- Foot and first-joint housing of a robot arm; 800 yearly; IP65.
- Datum: floor z 0, joint axis x = y = 0, front −y, mm; room x ±170.
- Floor: M12 at (±133.5, ±82), Ø8 dowels at ±(133.5, 55).
- Reducer: fixed ring Ø110 on z 220, 12×M6 from below on Ø96; outer ring Ø142 turns in a Ø165 × 8 seal, in renewable grease.
- Turning link from z 265; stop pin Ø8 at (0, 96), 16 deep.
- Belt z 192.5; motor plate under z 172, M6 at (±53, 60.8), (±53, 96.8); clip M5 at (0, −68).
- Rear plate 160 × 166, y 164, centre z 118: M4 at x 0, ±66, z 41, 195, and (−74, 118).
- Floor plate 209 × 283: M4 at (0, ±135), (±93, ±97), (±98, 0).
- Rating plate: M2.5 on 80 × 59, +x side, z 118.
- Loads: 395 N m twist, 730 N m tilt at the floor.

The base needs a grease bath above and a dry room for motor and belt below, so a deck crosses a hollow body. A die couldn't draw that; a sand core can. I cast it in A356 with 8 mm walls, as a bell from 300 mm across at the floor to about 210 at the top.

The tilt is light work for the bolts: counted only from the front ends of the foot's side rails, the rear pair is 183 mm away, so 730 / 0.183 / 2 = 2.0 kN each.

The deck is 14 mm thick under the reducer's ring and 10 beyond. Ribs 20 wide join its hub to the +x wall and to the posts that carry the motor plate and clip. A small well leads the bath down to a plug at the front, z 172, which fills and drains it. A side plug at z 234 shows the level.

Reducer pilot, seal seat and pin hole are all cut from the top, so they share one set-up.

The model, in CadQuery:

```python
"""Base."""

import math
import cadquery as cq

STOCK = 2  # left on cast faces that are machined
DRAFT = math.tan(math.radians(1.2))  # the base parts at x = 0 and draws along x
LEAD_IN = 0.6
BASE_HEIGHT = 264
BELL = [(150, -STOCK), (148, 80), (141, 160), (127, 218), (105, BASE_HEIGHT + STOCK)]  # radius, height
BASE_FLAT, BASE_WALL = 111, 8
RAIL_OUT, RAIL_END, RAIL_HEIGHT, RAIL_CORNER = 152, 101, 20, 16
FOOT_X, FOOT_Y, FOOT_DOWEL_Y = 133.5, 82, 55
NECK_HALF, NECK_Z, NECK_HEIGHT, NECK_BACK, NECK_CORNER = 80, 118, 166, 164, 16
FRONT_PLUG_Y, FRONT_PLUG_Z = -147, 172
SIDE_PLUG_Y, SIDE_PLUG_Z = 20, 234
FOAM_SQUEEZED = 1.3
HAT_32_INNER, HAT_32_INNER_CIRCLE = 110, 96
J1_SEAL = (142, 165, 8)
J1_STOP_RADIUS, J1_STOP_PIN, J1_STOP_HELD = 96, 8, 16
HTD_5M_PITCH = 5
J1_DRIVER_TEETH, J1_DRIVEN_TEETH, J1_BELT = 26, 40, 340


def centres(pitch, driver, driven, length):
    """The distance between two pulleys that a belt of this pitch length gives."""
    straight, step = length - pitch * (driver + driven) / 2, pitch * (driven - driver) / math.pi
    return (straight + math.sqrt(straight**2 - 2 * step**2)) / 4


J1_SEAT = 220
DECK_UNDER = 206
J1_MOTOR_FACE = 164
J1_PLATE = 8
J1_MOTOR_Y = centres(HTD_5M_PITCH, J1_DRIVER_TEETH, J1_DRIVEN_TEETH, J1_BELT)
J1_PLATE_SCREWS = [(x, y) for x in (-53, 53) for y in (-26, 10)]  # from the motor's axis
SUMP_HALF, SUMP_BACK, SUMP_FLOOR, SUMP_WALL = 7, -110, 163, 5  # the well that leads the bath over the deck down to the front plug
MARK_WIDE = 2
MARK_DEEP = 1.5
MARK_LONG = 8
LARGE_PLUG, SMALL_PLUG, SMALL_PLUG_LENGTH, PLUG_HEAD = 6, 5, 10, 2.24  # ISO 10642: the head is so many diameters across
RATING_PLATE = (45, 34.5)
FLOOR_RIM = [(0, -2, 140), (85, -87, 20), (85, 87, 20), (0, 2, 140), (-85, 87, 20), (-85, -87, 20)]
FLOOR_SEAT = 7
FLOOR_LEDGE = 18
REBATE = 11.5  # from a plate's edge to the step that holds its gasket, inside the screws
FLOOR_SCREWS = [(0, -135), (93, -97), (98, 0), (93, 97), (0, 135), (-93, 97), (-98, 0), (-93, -97)]
NECK_LEDGE = 17.5
NECK_FLANGE = 14  # the ledge is this deep; behind it the neck has the base's wall
REAR_SCREWS = [(x, NECK_Z + z) for x in (-66, 0, 66) for z in (-77, 77)] + [(-74, NECK_Z)]
BASE_CLIP_AT = (0, -68)


def facing(way, level, u=0, v=0):
    """The plane at that level on an axis, looking along way ("+x" to "-z"); u and v move it along the other two axes, in the order x, y, z."""
    sign = 1 if way[0] == "+" else -1
    origin, normal, across = {"x": ((level, u, v), (sign, 0, 0), (0, 1, 0)), "y": ((u, level, v), (0, sign, 0), (1, 0, 0)),
                              "z": ((u, v, level), (0, 0, sign), (1, 0, 0))}[way[1]]
    return cq.Plane(origin=origin, xDir=across, normal=normal)


def polar(radius, angle):
    return radius * math.cos(math.radians(angle)), radius * math.sin(math.radians(angle))


def bolt_circle(diameter, count, start=0):
    return [polar(diameter / 2, start + 360 * k / count) for k in range(count)]


def corners(u, v):
    return [(-u, -v), (u, -v), (u, v), (-u, v)]


def inset(circles, by):
    return [(u, v, r - by) for u, v, r in circles]


def rounded_box(u0, u1, v0, v1, r):
    return [(u0 + r, v0 + r, r), (u1 - r, v0 + r, r), (u1 - r, v1 - r, r), (u0 + r, v1 - r, r)]


def string(circles):
    """Start, middle and end of each arc of a string drawn counter-clockwise round the circles."""
    leaves = [math.atan2(b[1] - a[1], b[0] - a[0]) - math.acos((a[2] - b[2]) / math.dist(a[:2], b[:2])) for a, b in zip(circles, circles[1:] + circles[:1])]
    arcs = []
    for (u, v, r), start, end in zip(circles, leaves[-1:] + leaves[:-1], leaves):
        sweep = (end - start) % math.tau if r > 0 else -((start - end) % math.tau)
        arcs.append([(u + r * math.cos(start + sweep * t), v + r * math.sin(start + sweep * t)) for t in (0, 0.5, 1)])
    return arcs


def outline(circles, plane, level):
    arcs = string(circles)
    drawn = cq.Workplane(plane).workplane(offset=level).moveTo(*arcs[0][0])
    for arc, after in zip(arcs, arcs[1:] + arcs[:1]):
        drawn = drawn.threePointArc(arc[1], arc[2]).lineTo(*after[0])
    return drawn.close()


def slab(circles, plane, low, high):
    return outline(circles, plane, low).extrude(high - low)


def stack(plane, levels):
    """A solid ruled through outlines, each given as (level, circles)."""
    return cq.Workplane(obj=cq.Solid.makeLoft([outline(circles, plane, level).val() for level, circles in levels], True))


def turned(plane, profile):
    """A solid of revolution about the plane's normal; the profile is (radius, level) corners."""
    upright = cq.Plane(origin=plane.origin, xDir=plane.xDir, normal=plane.yDir * -1)
    return cq.Workplane(upright).polyline(profile).close().revolve(360, (0, 0), (0, 1))


def block(x0, x1, y0, y1, z0, z1):
    return cq.Workplane("XY").box(x1 - x0, y1 - y0, z1 - z0, centered=False).translate((x0, y0, z0))


def shifted(spots, u, v):
    return [(a + u, b + v) for a, b in spots]


PITCH = {2.5: 0.45, 3: 0.5, 4: 0.7, 5: 0.8, 6: 1}
CLEARANCE = {2.5: 2.9, 3: 3.4, 4: 4.5, 5: 5.5, 6: 6.6, 12: 13}


def drilled(way, level, spots, diameter, depth, tip=(), countersink=0):
    """What holes take away; the tip is the (radius, level) corners below the full diameter, if the end is not flat."""
    if countersink:
        mouth = [(0, 1), (countersink / 2 + 1, 1), (diameter / 2, (diameter - countersink) / 2)]
    else:
        mouth = [(0, 0.5), (diameter / 2, 0.5)]
    profile = [*mouth, (diameter / 2, -depth), *(tip or [(0, -depth)])]
    return cq.Workplane("XY").newObject([turned(facing(way, level, *spot), profile).val() for spot in spots])


def drill_tip(core, depth, end):
    """The drill's full diameter goes down to end."""
    return [(core, -depth), (core, -end), (0, -end - core * math.tan(math.radians(20)))]


def tapped(way, level, spots, size, depth):
    return drilled(way, level, spots, size, depth, drill_tip((size - PITCH[size]) / 2, depth, depth + 2.5 * PITCH[size]))


def reamed(way, level, spots, diameter, depth):
    return drilled(way, level, spots, diameter, depth, drill_tip((diameter - 0.2) / 2, depth, depth + 1))


def grease_port(way, level, spot, size, depth):
    return drilled(way, level, [spot], size, depth, countersink=PLUG_HEAD * size)


def bore(low, high, diameter):
    return cq.Workplane("XY", origin=(0, 0, low)).circle(diameter / 2).extrude(high - low)


def seat(way, floor, mouth, diameter):
    """A bore that fits, with a lead-in at its mouth."""
    r, high = diameter / 2, abs(mouth - floor)
    return turned(facing(way, floor), [(0, 0), (r, 0), (r, high - LEAD_IN), (r + LEAD_IN + 0.1, high + 0.1), (0, high + 0.1)])


NECK_RIM = rounded_box(-NECK_HALF, NECK_HALF, NECK_Z - NECK_HEIGHT / 2, NECK_Z + NECK_HEIGHT / 2, NECK_CORNER)
NECK_MOUTH = rounded_box(NECK_LEDGE - NECK_HALF, NECK_HALF - NECK_LEDGE, NECK_Z - NECK_HEIGHT / 2 + NECK_LEDGE, NECK_Z + NECK_HEIGHT / 2 - NECK_LEDGE, 2)


def bell(wall=0):
    """The base's body of revolution, or what lies that far inside it."""
    body = (
        cq.Workplane("YZ")
        .spline([(r - wall, z) for r, z in BELL])
        .lineTo(0, BELL[-1][1])
        .lineTo(0, BELL[0][1])
        .close()
        .revolve(360, (0, 0), (0, 1))
        .intersect(block(wall - BASE_FLAT, BASE_FLAT - wall, -200, 200, -10, 300))
    )
    # the arched edges of the two flats
    return body.edges().filter(lambda e: e.geomType() == "BSPLINE" and abs(e.Center().x) > 50).fillet(14 - wall)


def ridged(box):
    """A rounded box across the parting, with draft on its lower and upper side."""
    (u, low, r), (_, high, _) = box[1], box[2]
    return [box[0], (0, low - u * DRAFT, r), box[1], box[2], (0, high + u * DRAFT, r), box[3]]


def teardrop(plane, big, small, reach, low, high):
    """A boss on the plane, its small end toward the plane's y."""
    circles = [(0, 0, big), (0, reach, small)]
    return stack(plane, [(low, inset(circles, (low - high) / 6)), (high, circles)])


def joined(body, boss, radius):
    """The body with the boss on it, and a fillet where they meet."""

    def meets(edge):
        middle = cq.Vertex.makeVertex(*edge.positionAt(0.5).toTuple())
        return edge.Center().z > 0 and all(middle.distance(part.val()) < 0.01 for part in (body, boss))

    return body.union(boss).edges().filter(meets).fillet(radius)


def base_skin():
    base = bell()
    for side in (-1, 1):
        near, far = sorted((side * (BASE_FLAT - 30), side * RAIL_OUT))
        ends = [(x, sign * (RAIL_END - RAIL_CORNER + (RAIL_OUT - RAIL_CORNER - abs(x)) * DRAFT), RAIL_CORNER)
                for x, sign in ((near + RAIL_CORNER, -1), (far - RAIL_CORNER, -1), (far - RAIL_CORNER, 1), (near + RAIL_CORNER, 1))]
        under_slope = (
            cq.Workplane("XZ")
            .polyline([(0, -10), (side * 200, -10), (side * 200, RAIL_HEIGHT + (FOOT_X - 200) * DRAFT), (0, RAIL_HEIGHT + FOOT_X * DRAFT)])
            .close()
            .extrude(200, both=True)
        )
        rail = slab(ends, "XY", -STOCK, RAIL_HEIGHT + 5).intersect(under_slope).faces(">Z").edges().fillet(2)
        base = joined(base, rail, 4)
    base = joined(base, slab(ridged(NECK_RIM), "XZ", -NECK_BACK - STOCK, -80), 6)
    return joined(base, teardrop(facing("-y", FRONT_PLUG_Y, 0, FRONT_PLUG_Z), 11, 4, 20, -18, 0), 2)


J1_PLATE_TOP = J1_MOTOR_FACE + J1_PLATE
DECK_RIB = 20
DECK_RIBS = [((50, 0), (BASE_FLAT, 0)), ((0, -50), BASE_CLIP_AT), *[((x, 0), (x, 120)) for x, y in J1_PLATE_SCREWS if y > 0]]
J1_PLATE_SPOTS = shifted(J1_PLATE_SCREWS, 0, J1_MOTOR_Y)
BASE_CUTS = {
    "foot": slab(rounded_box(-160, 160, -160, 160, 10), "XY", -6, 0),
    "floor plate's recess": slab(FLOOR_RIM, "XY", -1, FLOOR_SEAT),
    "floor gasket's rebate": slab(inset(FLOOR_RIM, REBATE), "XY", FLOOR_SEAT - 1, FLOOR_SEAT + FOAM_SQUEEZED),
    "deck's underside": bore(DECK_UNDER - 4, DECK_UNDER, HAT_32_INNER + 2),
    "seats of motor plate and clip": drilled("-z", J1_PLATE_TOP - 3, J1_PLATE_SPOTS + [BASE_CLIP_AT], 19, 3),
    "floor plate screws": tapped("-z", FLOOR_SEAT, FLOOR_SCREWS, 4, 8.2),
    "motor plate screws": tapped("-z", J1_PLATE_TOP, J1_PLATE_SPOTS, 6, 14),
    "clip screw": tapped("-z", J1_PLATE_TOP, [BASE_CLIP_AT], 5, 9.2),
    "M12 floor bolts": drilled("-z", 0, corners(FOOT_X, FOOT_Y), CLEARANCE[12], RAIL_HEIGHT + 0.5),
    "floor dowels": drilled("-z", 0, [(FOOT_X, FOOT_DOWEL_Y), (-FOOT_X, -FOOT_DOWEL_Y)], 8, RAIL_HEIGHT + 0.5),
    "top": slab(rounded_box(-112, 112, -112, 112, 10), "XY", BASE_HEIGHT, BASE_HEIGHT + 6),
    "J1 seal's seat": seat("+z", BASE_HEIGHT - J1_SEAL[2], BASE_HEIGHT, J1_SEAL[1]),
    "deck": bore(J1_SEAT + 3, J1_SEAT + 7, HAT_32_INNER + 16),
    "J1 reducer's pilot": seat("+z", J1_SEAT, J1_SEAT + 3, HAT_32_INNER),
    "J1 reducer screws": drilled("+z", J1_SEAT, bolt_circle(HAT_32_INNER_CIRCLE, 12), CLEARANCE[6], J1_SEAT - DECK_UNDER + 0.5),
    "J1 stop pin": reamed("+z", BASE_HEIGHT, [(0, J1_STOP_RADIUS)], J1_STOP_PIN, J1_STOP_HELD),
    "J1 zero mark": slab([(-BASE_FLAT, 0, MARK_WIDE / 2), (MARK_LONG - BASE_FLAT, 0, MARK_WIDE / 2)], "XY", BASE_HEIGHT - MARK_DEEP, BASE_HEIGHT + 2),
    "neck": slab(inset(NECK_RIM, -4), "XZ", -NECK_BACK - 6, -NECK_BACK),
    "rear gasket's rebate": slab(inset(NECK_RIM, REBATE), "XZ", -NECK_BACK - 1, FOAM_SQUEEZED - NECK_BACK),
    "rear plate screws": tapped("+y", NECK_BACK, REAR_SCREWS, 4, 9),
    "rating plate screws": tapped("+x", BASE_FLAT, shifted(corners(RATING_PLATE[0] - 5, RATING_PLATE[1] - 5), 0, NECK_Z), 2.5, 4),
    "front plug": grease_port("-y", FRONT_PLUG_Y, (0, FRONT_PLUG_Z), LARGE_PLUG, 18),
    "side plug": grease_port("-x", -BASE_FLAT, (SIDE_PLUG_Y, SIDE_PLUG_Z), SMALL_PLUG, 12),
}


def base_room():
    """The hollow of the base: dry under the deck that carries the J1 reducer, and over it the reducer's bath of fluid grease,
    which the front plug fills and drains, up to the side plug."""
    room = (
        bell(BASE_WALL)
        .intersect(block(-200, 200, -200, 200, FLOOR_SEAT + 14, BASE_HEIGHT - 14))  # the floor plate's screw holes stay blind
        .union(slab(ridged(NECK_MOUTH), "XZ", -NECK_BACK - STOCK - 1, -60))
        .union(slab(inset(NECK_RIM, BASE_WALL), "XZ", NECK_FLANGE - NECK_BACK, -60))
        .cut(turned(facing("+x", -BASE_FLAT, SIDE_PLUG_Y, SIDE_PLUG_Z), [(0, 0), (12, 0), (7, SMALL_PLUG_LENGTH + 1), (0, SMALL_PLUG_LENGTH + 1)]))
    )
    under, over = DECK_UNDER - STOCK, J1_SEAT + 3 + STOCK
    deck = turned(facing("+z", 0), [(37, under), (54, under), (60, under + 6), (160, under + 6), (160, over - 5), (66, over - 5), (61, over), (37, over)])
    sump = block(-SUMP_HALF, SUMP_HALF, -200, SUMP_BACK, SUMP_FLOOR, over)
    walls = block(-SUMP_HALF - SUMP_WALL, SUMP_HALF + SUMP_WALL, -200, SUMP_BACK + SUMP_WALL, SUMP_FLOOR - SUMP_WALL, under + 8)
    room = room.cut(deck.union(walls).cut(sump))
    room = room.cut(slab([(0, J1_STOP_RADIUS, 10), (0, J1_STOP_RADIUS + 20, 12)], "XY", BASE_HEIGHT - J1_STOP_HELD - 7, BASE_HEIGHT))
    for x, y in J1_PLATE_SPOTS + [BASE_CLIP_AT]:
        room = room.cut(turned(facing("+z", 0, x, y), [(0, J1_PLATE_TOP - STOCK), (8, J1_PLATE_TOP - STOCK), (8.5, under + 8), (0, under + 8)]))
    for ends in DECK_RIBS:
        room = room.cut(slab([(*spot, DECK_RIB / 2) for spot in ends], "XY", under, under + 8))
    return (
        room
        .union(slab(inset(FLOOR_RIM, FLOOR_LEDGE), "XY", -STOCK - 1, FLOOR_SEAT + 16))
        .union(bore(BASE_HEIGHT - 16, BASE_HEIGHT + STOCK + 1, J1_SEAL[1] - 8))
    )


base = base_skin().cut(base_room())
for feature in BASE_CUTS.values():
    base = base.cut(feature)

result = base
```
